When the arm of a wash station is swung up for cleaning, its underside faces the user. This part covers the hoses and wiring there.

- Positions are (right of the arm's middle, forward of its hinge axis), seen from the hinge.
- Three threaded M3 posts end in one plane, 33 mm above the hinge axis, at (±48, 48.5) and (48, 131.5).
- The arm is about 142 mm wide inside at that height. Hinge ribs end 16 mm forward; a hose sensor begins at 148 mm.
- Two hoses and a cable rise behind the part at -29, -14.5 and 8.5, then loop forward above it. The loops shift as the arm swings.
- At the front left a light barrier hangs through the plane, from -52.5 to -45.5 and from 110.5 to 136.5 forward. A support tab hangs beside it, from -58 to -56 and up to 137.5 forward. A 5.6 mm screw head reaches the plane at (-37, 123.5).
- Its weight adds to the force of lifting the arm. Wiped with ethanol.
- 1,000 a year.

A cover with no load except a wiping hand can be a flat plate, and here it should be a light one. In 1.5 mm aluminium it weighs 12,000 mm² x 1.5 mm x 2.7 g/cm³ = 49 g; steel of the same thickness would add about 94 g to an arm that is lifted by hand.

The laser cuts the whole shape and no bend is needed. The plate is 132 mm wide, which leaves about 5 mm to the arm's wall on each side, and 108 mm long. Its rear edge is set back by 12 mm over a width of 92 mm, to give the moving hose loops a wider gap.

The front left corner is cut away in two steps. The first passes the light barrier with 1.5 mm beside it and also frees the support tab; the second clears the screw head by 3 mm. There is also a slot of 16 x 6 mm on the centre line.

Black powder coating, 70 µm thick, protects the surface. It narrows the 3.4 mm screw holes to about 3.26 mm, which an M3 screw still passes.

CAD program (CadQuery, mm):

```python
"""Guard. x points right, y forward and z up; the arm's middle lies at x = 200, the hinge axis at y = 14.5, z = 92."""

import cadquery as cq

M3 = 3.4
THIN = 1.5
ARM_X = 200
GUARD_Z = 125
GUARD_SCREWS = [(ARM_X - 48, 63), (ARM_X + 48, 63), (ARM_X + 48, 146)]

outline = [(-66, 44), (-46, 44), (-46, 56), (46, 56), (46, 44), (66, 44), (66, 152), (-28, 152), (-28, 132), (-44, 132), (-44, 118), (-66, 118)]
guard = (
    cq.Workplane("XY", origin=(ARM_X, 0, GUARD_Z))
    .polyline(outline)
    .close()
    .extrude(-THIN)
    .edges("|Z")
    .fillet(1.5)
)
screws = (
    cq.Workplane("XY", origin=(0, 0, GUARD_Z))
    .pushPoints(GUARD_SCREWS)
    .circle(M3 / 2)
    .extrude(-THIN)
)
slot = cq.Workplane("XY", origin=(ARM_X, 125, GUARD_Z)).slot2D(16, 6).extrude(-THIN)

result = guard.cut(screws).cut(slot)
```
